- Job: clamp a servo motor to the top of a cast shelf from below, and slide with it while its belt is tensioned.
- Datum: the motor's axis and the shelf's flat underside.
- Motor: four M4 x 20 screws on a 70 mm circle, at 45° to the sides. They come 5 mm out of the shelf.
- Shelf: a round milled seat, 84 mm across. Motor and clamp move 1.5 mm each way from its middle.
- The motor goes in from above with its pulley fitted. The pulley's flange is 43 mm across and must pass through.
- The belt runs 6.5 mm below the seat.
- The belt pulls the motor sideways with up to about 150 N.
- 300 a year, in a closed dry housing.

Four loose nuts would have to be held inside the housing while the motor is shifted. One plate with four threads moves with the motor and needs no spanner.

The screws reach 5 mm below the shelf and the belt runs at 6.5 mm. Plate of 4.76 mm uses the whole screw, gives nearly seven M4 threads and stays 1.7 mm clear of the belt. In steel that is ample for clamping.

The square is 58 mm wide, which leaves 4.2 mm from each screw's centre to the edge. Its corners are rounded to 4 mm, so they stay inside the 84 mm seat with the motor at either end of its slide. The middle hole is 47 mm, 2 mm wider a side than the pulley's flange.

The outline is flat and the number small, so it is laser cut from S235, tapped in a jig, tumbled and zinc plated.

CAD program (build123d, mm):

```python
"""Nut plate. Slides under the housing's shelf with the swing motor, and clamps it."""

import math
from collections import namedtuple
from build123d import *

PITCH = {2.5: 0.45, 3: 0.5, 4: 0.7, 5: 0.8, 6: 1, 8: 1.25}
Servo = namedtuple("Servo", "frame pilot circle screw shaft reach flange body bearing")
LARGE = Servo(60, 50, 70, 4, 14, 30, 7, 30.5, (15, 35, 11))
NUT_PLATE = (58, 23.5, 4.76)
WAYS = {"+X": (1, 0, 0), "-X": (-1, 0, 0), "+Y": (0, 1, 0), "-Y": (0, -1, 0), "+Z": (0, 0, 1), "-Z": (0, 0, -1)}
PLANES = {"X": Plane.YZ, "Y": Plane.XZ, "Z": Plane.XY}
CUT = Mode.SUBTRACT
Holes = namedtuple("Holes", "kind d depth face places through sink sunk pitch")


def on(face, at):
    """A place whose z points out of a face."""
    return Plane(origin=at, z_dir=WAYS[face]).location


def ring_of(radius, count, z, start=0):
    return [(radius * math.cos(a), radius * math.sin(a), z) for a in (math.radians(start + 360 * k / count) for k in range(count))]


def plane_at(axis, at):
    return PLANES[axis].offset(-at if axis == "Y" else at)


def outline(points, plane=Plane.XY):
    """A sketch through corners (u, v) or (u, v, radius)."""
    with BuildSketch(plane) as sketch:
        Polygon(*[p[:2] for p in points], align=None)
        for u, v, *radius in points:
            if radius and radius[0]:
                fillet(sketch.vertices().sort_by_distance((u, v, 0))[0], radius[0])
    return sketch.sketch


def frame(u0, u1, v0, v1, radius=0):
    return [(u0, v0, radius), (u1, v0, radius), (u1, v1, radius), (u0, v1, radius)]


def prism(points, axis, start, end, mode=Mode.ADD):
    """An outline extruded along an axis; its corners are (y, z), (x, z) or (x, y)."""
    extrude(outline(points, plane_at(axis, start)), amount=end - start, dir=WAYS["+" + axis], mode=mode)


def turned(points, mode=Mode.ADD):
    """A section (r, z) revolved about z."""
    revolve(outline(points, Plane.XZ), Axis.Z, mode=mode)


def rod(radius, length, face, *places, mode=Mode.ADD):
    """Cylinders that start at the places and run toward a side."""
    with Locations(*[on(face, p) for p in places]):
        Cylinder(radius, length, align=(Align.CENTER, Align.CENTER, Align.MIN), mode=mode)


def tapped(size, depth, face, places, through=False, pitch=None):
    return Holes("tap", size, depth, face, places, through, 0, 0, pitch or PITCH[size])


def core_d(holes):
    """The drill that goes before a tap or reamer."""
    return {"tap": round(holes.d - holes.pitch + 0.001, 2 if holes.d < 3 else 1), "ream": round(holes.d - (0.2 if holes.d < 13 else 0.5), 1), "drill": holes.d}[holes.kind]


def core_depth(holes):
    return holes.depth + {"tap": 1.5 * holes.pitch, "ream": 0.6, "drill": 0}[holes.kind]


def hole_shape(holes):
    r, core, deep = holes.d / 2, core_d(holes) / 2, core_depth(holes)
    if holes.sink:
        mouth = [(holes.sink / 2, 0), (holes.sink / 2, -holes.sunk), (r, -holes.sunk)]
    else:
        mouth = [(r + 0.3, 0), (r, -0.3)] if holes.kind == "ream" else [(r, 0)]
    if holes.through:
        end = [(0, -holes.depth)]
    else:
        end = [(core, -holes.depth), (core, -deep)] * (holes.kind != "drill") + [(0, -deep - core * math.tan(math.radians(20)))]
    with BuildPart() as hole:
        turned([(0, 0), *mouth, (r, -holes.depth), *end])
    return hole.part


def make_holes(table):
    for holes in table:
        shape = hole_shape(holes)
        with Locations(*[on(holes.face, p) for p in holes.places]):
            add(shape, mode=CUT)


def screw_square(servo, z):
    return ring_of(servo.circle / 2, 4, z, 45)


NUT_PLATE_HOLES = [tapped(4, NUT_PLATE[2], "+Z", screw_square(LARGE, 0), through=True)]
holes = NUT_PLATE_HOLES

side, hole, t = NUT_PLATE
with BuildPart() as plate:
    prism(frame(-side / 2, side / 2, -side / 2, side / 2, 4), "Z", -t, 0)
    rod(hole, t, "-Z", (0, 0, 0), mode=CUT)
    make_holes(holes)

result = plate.part
```
